Two coils of different phases share each slot of a servo motor's stator, fed by a 400 V drive. We need a barrier between them, put in from one end after winding.

Measured from the shaft axis, the space runs from the wedge at 14.7 mm radius to the slot's lined floor at 20.2 mm. The winding needle leaves it 1.2 mm wide. The stack is 40 mm long. The coil heads stand about 6 mm beyond each end, and neighbouring heads face each other there too. Connecting wires cross behind the heads from 6.6 mm beyond the stack.

The barrier must stay in place until the winding is impregnated, and then stand 155 °C. There are nine slots in a motor, so 13,500 a year.

A single flat sheet would lie loose in a 1.2 mm gap. A strip folded double fills it: each leg lies against one coil, and two layers of 0.2 mm stand between the phases.

The material is PET film faced with aramid paper, a class F laminate, die-cut and folded hot. The fold has a 0.6 mm outer radius and lies on the slot's floor. The open edges meet the wedge, so the barrier spans the full 5.5 mm from wedge to floor.

It is 53 mm long, 6.5 mm past the stack at each end. That covers the coil heads, where the phases also face each other, and stops short of the connecting wires at 6.6 mm. The legs leave 0.8 mm between them, into which the impregnating resin can run.

CAD program (build123d, mm):

```python
"""Phase separator. A folded strip from the wedge to the slot's floor, with a leg on each coil."""

from build123d import *

SHEET_T = 0.5
SHEETS = 80
STACK_L = SHEETS * SHEET_T
SLOT_TOP = 14
SLOT_FLOOR = 20.4
LINER_T = 0.2
WEDGE_T = 0.5
NEEDLE_GAP, SEPARATOR_OUT = 1.2, 6.5  # between the two coils of a slot; a folded separator fills it, and stands past their heads
COIL_FROM = SLOT_TOP + LINER_T + WEDGE_T  # the wedge's back, from the axis
SEPARATOR_FOLD = SLOT_FLOOR - LINER_T - NEEDLE_GAP / 2  # its centre

with BuildPart() as separator:
    with BuildSketch():
        with Locations((SEPARATOR_FOLD, 0)):
            for wide, mode in ((NEEDLE_GAP, Mode.ADD), (NEEDLE_GAP - 2 * LINER_T, Mode.SUBTRACT)):
                Circle(wide / 2, mode=mode)
                Rectangle(SEPARATOR_FOLD - COIL_FROM, wide, align=(Align.MAX, Align.CENTER), mode=mode)
    extrude(amount=STACK_L / 2 + SEPARATOR_OUT, both=True)

result = separator.part
```
